A robot's elbow has a window 44 mm wide and 62 mm high in its side wall, through which a fitter changes a drive belt and checks its tension, and this part closes it. The window lies in the middle of a milled pad 66 by 84 mm, with four blind M4 threads, 7 mm deep, at 26 mm and 35 mm from its centre lines, and a rubber gasket 0.8 mm thick when squeezed. Wet polishing dust and the odd knock reach it from outside; 300 a year.

A flat plate is enough, because the belt runs clear inside and nothing hangs on the lid. It is cut by laser from 5052 sheet, which resists the damp, and painted.

At 64 by 82 mm with 6 mm corners it stays 1 mm inside the pad's edge and covers the window by 10 mm all round, enough land for gasket and screws. Four 4.5 mm holes match the threads.

Thickness is a matter of stiffness: the screws stand 52 and 70 mm apart, and a limp plate would bow up between them and let the gasket leak. A 3.04 mm sheet is about 3.5 times as stiff as a 2 mm one. With the gasket it takes up 3.84 mm, so an M4 x 10 screw enters the blind thread by about 6 mm and doesn't bottom.

CAD program (OpenSCAD, mm):

```openscad
// Belt lid.

$fn = 96;

belt_lid = [64, 82, 6, 3.04];  // width, height, corner radius, thickness
clearance = 4.5;  // M4
spots = [belt_lid[0] / 2 - 6, belt_lid[1] / 2 - 6];
eps = 0.01;

module grid(x, y) {
    for (i = [-1, 1], j = [-1, 1])
        translate([i * x, j * y])
            children();
}

module rectangle_rounded(x, y, r) {
    offset(r)
        square([x - 2 * r, y - 2 * r], center = true);
}

difference() {
    linear_extrude(belt_lid[3])
        rectangle_rounded(belt_lid[0], belt_lid[1], belt_lid[2]);

    grid(spots[0], spots[1])
        translate([0, 0, -eps])
            cylinder(d = clearance, h = belt_lid[3] + 2 * eps);
}
```
